- A thin steel sleeve is screwed over a rectangular tube, with a nominal 1 mm gap on each side. The tube is 150 mm wide, give or take 1.2 mm; this tolerance and the paint change the gap to between about 0.3 and 1.5 mm.
- The piece fills the gap under one row of screws, so that tightening them does not dent the sleeve.
- Datum: the sleeve's lower edge. Three M4 screws stand in line 11, 62 and 113 mm above it.
- On the narrow faces the tube's rounded corner begins 8 mm from the row.
- It is pushed up into the gap from below before the screws go in.
- Three rows per mast, 900 pieces a year, plus some for tubes at their limits.

The thickness is the whole function, so the piece is cut from sheet of that gauge. As drawn, at 1 mm, it misses its need on the narrow faces: the paint takes about 0.1 mm a side, so a tube of nominal width leaves 0.9 mm, and the piece does not go in on both sides. The standard gauge must become 0.8 mm. The same drawing serves for 0.5 and 1.2 mm, for tubes off their nominal size, and for 0.2 mm, for the largest, where 0.5 mm does not go in. Galvanised sheet needs no paint, which would add to the thickness.

It is 14 mm wide. That keeps it on the tube's flat, 1 mm short of the corner, and wider than a screw's head. The length is 125 mm: the lower end is flush with the sleeve and the upper passes the last screw by 12 mm.

One strip for three screws cannot turn or drop out as three loose washers would. The upper corners are rounded to 5 mm to lead it into the gap. Holes of 5.5 mm give the M4 screws room while it is lined up.

CAD program (FreeCAD, mm):

```python
"""Shim. It fills the sleeve's play under a row of screws. It is drawn 1 thick, and must become 0.8; 0.2, 0.5 and 1.2 thick ones suit tubes off their nominal size.
It is drawn upright along y, at its height in the product: the sleeve's lower edge lies at y = 879"""

import FreeCAD as App
import Part
from FreeCAD import Vector

CLEAR = {3: 3.4, 4: 4.5, 5: 5.5, 6: 6.6, 8: 9, 16: 17.5}  # clearance holes; tapped holes are drawn at the thread's size
SLEEVE_Z = 879
SLEEVE_PLAY = 1
SLEEVE_SCREW_Z = (890, 941, 992)
NUT_STRIP_W = 14

top = SLEEVE_SCREW_Z[-1] + 12
shim = Part.makeBox(NUT_STRIP_W, top - SLEEVE_Z, SLEEVE_PLAY, Vector(-NUT_STRIP_W / 2, SLEEVE_Z, 0))
corners = [e for e in shim.Edges
           if abs(e.CenterOfMass.y - top) < 1e-3 and abs(e.CenterOfMass.z - SLEEVE_PLAY / 2) < 1e-3]
shim = shim.makeFillet(5, corners)

holes = [Part.makeCylinder(CLEAR[5] / 2, SLEEVE_PLAY + 2, Vector(0, z, -1)) for z in SLEEVE_SCREW_Z]
shim = shim.cut(holes)

result = shim
Part.show(result)
```
